Sixteen countersunk screws sit round a joint collar on a robot arm, and dirt collects in their heads. Cover them with something a technician can push aside and put back by hand, with the joint still assembled.

The collar is a painted cylinder, 116 mm across. Measured down from its top face, the screw openings lie between about 3.7 and 14.2 mm. At 14.5 mm the collar on the arm's foot meets a shoulder of 120 mm diameter. A housing, also 120 mm across, turns 1 mm above the top face, and nothing may touch it. The cover waits on that housing while the screws are tightened.

No load, apart from cleaning cloths and the odd splash. There are two such collars on each robot, which makes 100 covers a year.

To pass a 120 mm housing and then grip a 116 mm collar, the cover has to stretch. I use a plain silicone ring, cut to length from tube, so there is no clasp and no mould.

The bore is 115 mm. On the collar it is stretched by 1 / 115 = 0.9%, which holds it in place; over the housing it stretches by 4.3%, easy by hand.

The ring is 11.5 mm wide. With its upper edge 2.6 mm below the top face it would reach down to 14.1 mm. That stays clear of both the turning housing and the shoulder, but leaves the lowest 0.1 mm of the screw openings bare. So the ring sits lower. On the foot, push it down until it rests on the shoulder, which doesn't turn against it: from 3 to 14.5 mm it covers them. The other collar has no shoulder; there the upper edge goes 3.2 mm below the top face, and 0.5 mm either way still covers them. The model below draws the ring alone, without the collar; its opening comment gives both positions.

The wall is 1.5 mm. Fitted, the outside is about 119 mm, just under the 120 mm of its neighbours, so a cloth doesn't catch on it.

The part in build123d (millimetres):

```python
"""Collar band. z = 0 is its lower edge, and z points up toward the collar's top face.
Fitted, the lower edge lies 14.5 below that face on the foot, where it rests on the shoulder, and 14.7 below it on the other collar."""

import math
from types import SimpleNamespace
from build123d import *

COLLAR_D = 116
BAND = 1
LARGE = SimpleNamespace(name="Large", d=120, front=-68, back=50, slope=10, trim=5, top=83, neck=77, neck_d=110, socket=96, collar=102,
                        gear_d=110, gear_face=-58, gear_back=-31, gear_pcd=102, out_d=86, out_pcd=77, pilot=68, pitch_d=64, screw=4,
                        flange=5, ledge=14, throat=94, can_d=93, can_pcd=86.5, stator_d=80, stator_end=12, gap_d=50, shaft=25, shaft_bore=22, tube=20, liner=13,
                        groove=23.9, clip_back=3, shim_d=35, screw_row=6.8, link_wall=4, brake_angle=145, notch=(34, -15, 16),
                        bearing="6805", bearing_d=37, seal_d=32, ring_d=40, cap_pcd=104, crown=78, board_d=93, blend=3, band=11.5, rated=130, peak=155, speed=180)


def sin(angle):
    return math.sin(math.radians(angle))


def tan(angle):
    return math.tan(math.radians(angle))


def outline(points, plane=Plane.XY):
    """A sketch through corners (u, v) or (u, v, radius)."""
    corners = []
    for before, here, after in zip([points[-1], *points], points, [*points[1:], points[0]]):
        p = Vector(here[:2])
        a, b = (Vector(before[:2]) - p).normalized(), (Vector(after[:2]) - p).normalized()
        half = a.get_angle(b) / 2
        r = here[2] if len(here) > 2 else 0
        corners.append((p + a * (r / tan(half)), p + (a + b).normalized() * (r / sin(half) - r), p + b * (r / tan(half))) if r else (p,))
    with BuildSketch(plane) as sketch:
        with BuildLine():
            for corner, following in zip(corners, [*corners[1:], corners[0]]):
                if len(corner) > 1:
                    ThreePointArc(*corner)
                if (following[0] - corner[-1]).length > 1e-6:
                    Line(corner[-1], following[0])
        make_face()
    return sketch.sketch


def chamfered(profile):
    """A turned profile (r, z) or (r, z, chamfer) as plain corners."""
    out = []
    for before, here, after in zip([profile[-1], *profile], profile, [*profile[1:], profile[0]]):
        p = Vector(here[:2])
        out += [tuple(p + (Vector(q[:2]) - p).normalized() * here[2])[:2] for q in (before, after)] if len(here) > 2 else [here]
    return out


def spun(profile, at=Location(), mode=Mode.ADD):
    """Revolves an outline (r, z) or (r, z, radius) about the z axis of a frame."""
    revolve(at * outline(profile, Plane.XZ), Axis(at), mode=mode)


def turned(profile, at=Location(), mode=Mode.ADD):
    spun(chamfered(profile), at, mode)


def sleeve(d, bore, z0, z1, edge=0):
    return [(r / 2, z, *([edge] if edge else [])) for r, z in ((bore, z0), (d, z0), (d, z1), (bore, z1))]


j = LARGE
d = COLLAR_D
outside = 0
bore = d - BAND  # under the collar's size, so that the ring grips
d = outside or d + 2 * BAND
height = j.band
edge = 0

with BuildPart() as part:
    turned(sleeve(d, bore, 0, height, edge))

result = part.part
```
